Background: a milling drum breaks rock with pointed tools that wear out and are swapped on site with hand tools.

What the tool must fit:

- A steel holder with a 22.3 mm bore, 43 mm long and open behind. Its flat front face is the datum, and the bore's mouth has a 2 mm chamfer at 45 degrees.
- A wall of the holder stands 23 mm from the bore's axis, in front of the face.
- A tungsten carbide tip, 12 mm in diameter and 22 mm long, with a 70 degree point. The point must stand 45 mm in front of the face.

What it must do:

- Take 30.6 kN along its axis, as a blow once a turn.
- Turn in the holder, so that it wears evenly.
- Stay in when the drum is lifted, yet come out when seized with dust.

Consumption is 3,000 a year for new drums.

Wear and blows call for a hard body behind the carbide. I turn it from 42CrMo4 bar, braze the tip in and quench the pick from the brazing heat, which saves a second heating.

The pocket is 14 mm deep, so 8 mm of the tip stands out, and 0.05 mm all round is left for braze. From the 16 mm nose the body widens to a 40 mm collar, which clears the holder's wall by 3 mm.

The collar takes the blow on the face. Between its chamfer and the bore's mouth, 419 mm² remain: 30.6 kN gives 73 MPa. A 1.5 mm radius under the collar strengthens the corner and fits inside the mouth's chamfer.

The 22 mm shank has 0.3 mm of play for turning. It runs through the holder to a groove for a 15 mm retaining clip, which leaves about half a millimetre of end play. A 2.5 mm chamfer under the collar lets a forked wedge lift a seized pick.

CAD program (CadQuery, mm):

```python
"""Pick."""

import cadquery as cq

LEAD = 2
PICK_HEAD, PICK_COLLAR_D, PICK_COLLAR_H, PICK_CONE_D, PICK_NOSE_D, PICK_SHANK_D, PICK_SHANK_L = 45, 40, 5, 35, 16, 22, 53
TIP_D = 12
TIP_OUT = 8
TIP_IN = 14
BRAZE_GAP = 0.1
PRY_CHAMFER = 2.5  # under the collar, for the forked wedge that draws a seized pick
CLIP_GROOVE_D = 15
CLIP_GROOVE_W = 1.6
CLIP_AT = 43.5


def turned(*corners):
    """The solid revolved about Z from (diameter, z) corners."""
    return (
        cq.Workplane("XZ")
        .polyline([(d / 2, z) for d, z in corners])
        .close()
        .revolve(360, (0, 0, 0), (0, 1, 0))
    )


def ring(inner, outer, z0, z1):
    return turned((inner, z0), (outer, z0), (outer, z1), (inner, z1))


def rim(d, z):
    """A test for the circular edge at this (diameter, z) corner."""
    return lambda e: e.geomType() == "CIRCLE" and abs(2 * e.radius() - d) + abs(e.Center().z - z) < 0.01


shank, top, floor = PICK_SHANK_D, PICK_HEAD - TIP_OUT, PICK_HEAD - TIP_OUT - TIP_IN
result = (
    turned((0, -PICK_SHANK_L), (shank, -PICK_SHANK_L), (shank, 0), (PICK_COLLAR_D, 0), (PICK_COLLAR_D, PICK_COLLAR_H),
           (PICK_CONE_D, PICK_COLLAR_H + 3), (PICK_NOSE_D, top), (TIP_D + BRAZE_GAP, top), (TIP_D + BRAZE_GAP, floor), (0, floor))
    .edges().filter(rim(shank, -PICK_SHANK_L)).chamfer(LEAD)
    .edges().filter(rim(PICK_COLLAR_D, 0)).chamfer(PRY_CHAMFER)
    .edges().filter(rim(shank, 0)).fillet(1.5)
    .cut(ring(CLIP_GROOVE_D, shank + 1, -CLIP_AT - CLIP_GROOVE_W, -CLIP_AT))
)
```
